- First gear of a finger drive in a robotic hand. 90 a year.
- Datum: rear face of the drive plate; distances run rearward from it.
- Motor shaft: 3 mm with a flat 0.4 deep, ending 6.5 mm out.
- It drives a hard-anodised aluminium wheel, 36 teeth of module 0.5, pressure angle 20°, on a shaft 16.5 mm away. The wheel's teeth lie from 3.65 to 6.65 mm.
- An outboard ball bearing, 5 mm bore and 2 wide, stands from 6.9 to 8.9 mm and supports the free end.
- Fixed posts leave a radius of 8.38 mm round the shaft.
- Torque up to 0.42 N m at a stall, both ways; about 30 rpm.
- The gear must come off with a hexagon key.
- Every gram counts.

A shaft distance of 16.5 mm at module 0.5 means 66 teeth in all, so this gear has 30. Its tip radius of 8 mm passes the posts by nearly 0.4 mm.

Brass C360 turns and hobs cleanly and runs well against a hard-anodised wheel. At a stall the teeth carry 420 / 7.5 = 56 N. On 3 mm of width that bends them with 56 / (3 × 0.5 × 0.36) = 104 MPa, which brass stands.

Toward the plate there is a hub of 8.2 mm. Its radius follows from the set screw: a 3 mm long M2.5 screw on the shaft's flat ends flush with the hub.

On the other side a stub of 4.98 mm carries the bearing. The shaft ends short of it, so the stub takes the bearing's load with its own wall of 1 mm. A shoulder of 5.8 mm sets the bearing's place.

A recess of 11.5 mm, 2 deep, takes weight out of the face. It leaves 1.1 mm under the teeth and a 1 mm web.

The model, in CadQuery:

```python
"""Motor pinion. z runs rearward from the hub's end, which stands 0.05 mm off the drive plate's rear face."""

import math
import cadquery as cq

MODULE, PINION_TEETH, BACKLASH = 0.5, 30, 0.04
GEAR_HUB, GEAR_W, GEAR_SCREW_AT, GEAR_SHOULDER = 3.6, 3, 2.2, 0.2
MOTOR_SHAFT = 3
FLAT = 0.4
MF85_BORE, MF85_WIDTH = 5, 2
SLIP = 0.02
LEAD_IN = 0.3
SCREW_D, SCREW_LENGTH = 2.5, 3
# Its mouth lies where the screw ends when it bears on the shaft's flat.
SCREW_MOUTH = MOTOR_SHAFT / 2 - FLAT + SCREW_LENGTH


def polar(r, angle):
    return r * math.cos(math.radians(angle)), r * math.sin(math.radians(angle))


def turn(profile):
    """Revolves an outside profile, given as (radius, z) with z rising."""
    points = [(0, profile[0][1]), *profile, (0, profile[-1][1])]
    return cq.Workplane("XZ").polyline(points).close().revolve(360, (0, 0), (0, 1))


def toothed(teeth, plane, module=MODULE):
    """Involute teeth of 20 degrees, the first on +x."""
    pitch_r, pressure = module * teeth / 2, math.radians(20)
    base_r, root_r, tip_r = pitch_r * math.cos(pressure), pitch_r - 1.25 * module, pitch_r + module

    def half(r):
        slope = math.acos(min(base_r / r, 1))
        return math.degrees((math.pi * module / 2 - BACKLASH) / (2 * pitch_r) + math.tan(pressure) - pressure - math.tan(slope) + slope)

    step = 360 / teeth
    sketch = plane.moveTo(*polar(root_r, -half(root_r)))
    for i in range(teeth):
        a = i * step
        sketch = (
            sketch
            .lineTo(*polar(base_r, a - half(base_r)))
            .threePointArc(polar(pitch_r, a - half(pitch_r)), polar(tip_r, a - half(tip_r)))
            .threePointArc(polar(tip_r, a), polar(tip_r, a + half(tip_r)))
            .threePointArc(polar(pitch_r, a + half(pitch_r)), polar(base_r, a + half(base_r)))
            .lineTo(*polar(root_r, a + half(root_r)))
            .threePointArc(polar(root_r, a + step / 2), polar(root_r, a + step - half(root_r)))
        )
    return sketch.close()


RECESS_D, RECESS_DEPTH = 11.5, 2  # for weight
STUB_Z = GEAR_HUB + GEAR_W + GEAR_SHOULDER
STUB_END = STUB_Z + MF85_WIDTH
STUB_R = (MF85_BORE - SLIP) / 2
GEAR_STUB = [(2.9, GEAR_HUB), (2.9, STUB_Z), (STUB_R, STUB_Z), (STUB_R, STUB_END - LEAD_IN), (STUB_R - LEAD_IN, STUB_END)]
HUB = [(2.4, 0), (2.4, GEAR_SHOULDER), (SCREW_MOUTH, GEAR_SHOULDER), (SCREW_MOUTH, GEAR_HUB)]

gear = toothed(PINION_TEETH, cq.Workplane("XY", origin=(0, 0, GEAR_HUB))).extrude(GEAR_W)
recess = (
    cq.Workplane("XY", origin=(0, 0, GEAR_HUB + GEAR_W - RECESS_DEPTH))
    .circle(RECESS_D / 2)
    .extrude(RECESS_DEPTH)
)
bore = turn([
    (MOTOR_SHAFT / 2 + LEAD_IN, 0),
    (MOTOR_SHAFT / 2, LEAD_IN),
    (MOTOR_SHAFT / 2, STUB_END),
])
screw_hole = (
    cq.Workplane("XZ", origin=(0, SCREW_MOUTH, GEAR_SCREW_AT))
    .circle(SCREW_D / 2)
    .extrude(SCREW_LENGTH + 0.3)
)

result = (
    turn(HUB)
    .union(gear)
    .cut(recess)
    .union(turn(GEAR_STUB))
    .cut(bore)
    .cut(screw_hole)
)
```
